A welded floor stand carries a heavy handling arm. Along each side, a rail joins three legs and supports the plate on which the arm is bolted. Lengths are measured from the rear leg's centre.

- Legs 80 mm square stand under the rail at 0, 750 and 1,475 mm; the rail ends flush with the outer faces of the end legs.
- The top is flat and lies 412 mm above the floor. The plate is welded to it as far forward as 790 mm.
- The rail may be up to 130 mm deep; the legs are cut to suit.
- Cross members butt against its inner side at each leg. Two 12 mm ribs meet its outer side at 20 and 705 mm, and a 12 mm gusset at 1,475 mm. Any open ends get caps, cut to suit.
- Worst load: 30.5 kN downward, taken midway between the first two legs.
- Indoor factory floor, painted with the stand.
- 2,000 a year.

The load sets the section. Taken as simply supported over 750 mm, 30.5 kN gives 30.5 × 0.75 / 4 = 5.7 kN m. I choose S235 rectangular hollow section, 80 wide, 100 high and 4 mm thick. Its section modulus is about 38 cm³, so the stress is 150 MPa against a yield of 235. An 80 mm square tube of the same wall would reach about 205, too close to yield beside welds.

The 80 mm width matches the legs, and the flat sides give the cross members and ribs a plain butt joint. A closed section also resists the twist that the plate's edge puts into it.

The length is 1,475 + 80 = 1,555 mm. Two square saw cuts finish the piece: it has no holes, because everything is welded to it. Paint follows on the complete stand.

CAD program (CadQuery, mm):

```python
"""Stand rail. Z runs forward from its rear end, which lies 40 mm behind the rear leg's centre; Y is up."""

import cadquery as cq

TUBE, RAIL_HEIGHT, TUBE_WALL = 80, 100, 4
LEGS_X = (-430, 320, 1045)
height = RAIL_HEIGHT
length = LEGS_X[2] - LEGS_X[0] + TUBE

outer = cq.Workplane("XY").rect(TUBE, height).extrude(length).edges("|Z").fillet(2 * TUBE_WALL)
bore = (
    cq.Workplane("XY")
    .rect(TUBE - 2 * TUBE_WALL, height - 2 * TUBE_WALL)
    .extrude(length)
    .edges("|Z")
    .fillet(TUBE_WALL)
)

result = outer.cut(bore)
```
